A turning frame for welding fixtures has two long rails of 80 mm square tube, with their centrelines 920 mm apart. Your piece joins them at each end, with closed, flush corners.

It rests on a steel shelf 580 mm wide, centred between the rails. Four M10 screws come up through the shelf, 80 and 240 mm to either side of the middle and on the tube's centreline. They pull into a threaded bar, 50 x 12 x 820 mm, that is welded inside your piece on its lower wall.

Each rail end brings 1.4 kN of weight, in any direction as the frame turns, and a further 3.3 kN up on one side and down on the other at the drive's peak. Hot spatter falls on it all day. Sixty a year.

The same 80 x 80 mm tube as the rails lets the corners be mitred at 45°, so they close without caps and weld all round. I saw it from S235 with a 5 mm wall. It is 920 mm long on the centreline, 1,000 mm outside and 840 mm inside.

The worst bending comes with the frame upside down, when the load pulls the piece off its shelf and it hangs by the outer screws, 220 mm in from the rail: (1.4 + 3.3) kN x 0.22 m = 1.03 kN m. Less the screw's hole, the section modulus is about 29,400 mm³, so the stress is about 35 MPa. Strength is ample, and what the section really buys is stiffness.

Four 12 mm holes go through the lower wall only, drilled in a jig. The upper wall stays whole for fixtures. The 70 mm inside lets the 50 mm bar slide in from an open end and be welded at both its ends before the corners are welded. The piece is powder coated with the finished frame.

CAD program (build123d, mm):

```python
"""Frame end. It lies along z from one rail's centreline, at z = 0, to the other's; +y is down and +x points to the frame's middle."""

import math
from collections import namedtuple
from build123d import *

LEAD_IN = 0.5
PITCH = {3: 0.5, 4: 0.7, 5: 0.8, 6: 1, 8: 1.25, 10: 1.5, 12: 1.75, 16: 2}
TAP_DRILL = {3: 2.5, 4: 3.3, 5: 4.2, 6: 5, 8: 6.8, 10: 8.5, 12: 10.2, 16: 14}
BIG_DOWEL = (10, 24)
X, Y, Z, O = Vector(1, 0, 0), Vector(0, 1, 0), Vector(0, 0, 1), Vector(0, 0, 0)
UP, DOWN = (Align.CENTER, Align.CENTER, Align.MIN), (Align.CENTER, Align.CENTER, Align.MAX)
Cut = namedtuple("Cut", "kind at way d depth through")  # a machined feature: the tool comes from the side that way points to
Tube = namedtuple("Tube", "w h wall length mitre", defaults=[0])  # along z; mitred ends leave the short side at +x


def frame(at, way=Z, x=None):
    """A place whose z axis points along way."""
    way = Vector(way)
    return Plane(origin=at, x_dir=x or (Y if abs(way.X) > 0.9 else X), z_dir=way).location


def drilled(points, way, d, depth, through=True):
    return [Cut("drill", Vector(p), way, d, depth, through) for p in points]


def machine(cuts):
    """Takes the features out of the part being built, like ones together."""
    kinds = {}
    for c in cuts:
        kinds.setdefault((c.kind, c.d, c.depth, c.through), []).append(frame(c.at - c.way * c.depth, c.way))
    for (kind, d, depth, through), floors in kinds.items():
        with Locations(*floors):
            if isinstance(d, tuple):
                block((-d[0] / 2, d[0] / 2), (-d[1] / 2, d[1] / 2), (0, depth), *d[2:], mode=Mode.SUBTRACT)
            elif kind == "cone":
                Cone(0, d / 2, depth, align=UP, mode=Mode.SUBTRACT)
            else:
                Cylinder(d / 2, depth, align=UP, mode=Mode.SUBTRACT)
            if kind in ("mark", "ream") and d <= BIG_DOWEL[0] and not through:
                drill = d - 0.2 * (kind == "ream")
                Cone(0, drill / 2, 0.3 * drill, align=DOWN, mode=Mode.SUBTRACT)  # the drill's point
            if kind == "fit":
                with Locations(Z * depth):
                    Cone(d / 2, d / 2 + LEAD_IN, LEAD_IN, align=DOWN, mode=Mode.SUBTRACT)
            if kind == "tap" and not through:
                Cylinder(TAP_DRILL[d] / 2, 3 * PITCH[d], align=DOWN, mode=Mode.SUBTRACT)


def block(xs, ys, zs, r=0, along=Axis.Z, mode=Mode.ADD):
    """A block between these limits, its edges along one axis rounded."""
    solid = Solid.make_box(xs[1] - xs[0], ys[1] - ys[0], zs[1] - zs[0], Plane(origin=(xs[0], ys[0], zs[0])))
    add(solid.fillet(r, solid.edges().filter_by(along) if along else solid.edges()) if r else solid, mode=mode)


FRAME_W = 1000
FRAME_TUBE = 80
SHELF_BOLTS_Y = (-240, -80, 80, 240)
FRAME_END = Tube(FRAME_TUBE, FRAME_TUBE, 5, FRAME_W - FRAME_TUBE, 45)
FRAME_END_CUTS = drilled([(0, FRAME_TUBE / 2, FRAME_END.length / 2 + y) for y in SHELF_BOLTS_Y], Y, 12, FRAME_END.wall)
tube = FRAME_END
cuts = FRAME_END_CUTS

w, h, wall, length, mitre = tube
with BuildPart() as part:
    with BuildSketch(Plane.XY.offset(-w)):
        if wall:
            RectangleRounded(w, h, 2 * wall)
            RectangleRounded(w - 2 * wall, h - 2 * wall, wall, mode=Mode.SUBTRACT)
        else:
            Rectangle(w, h)
    extrude(amount=length + 2 * w)
    slope = math.tan(math.radians(mitre))
    split(bisect_by=Plane(origin=O, z_dir=(-slope, 0, 1)))
    split(bisect_by=Plane(origin=Z * length, z_dir=(-slope, 0, -1)))
    machine(cuts)

result = part.part
```
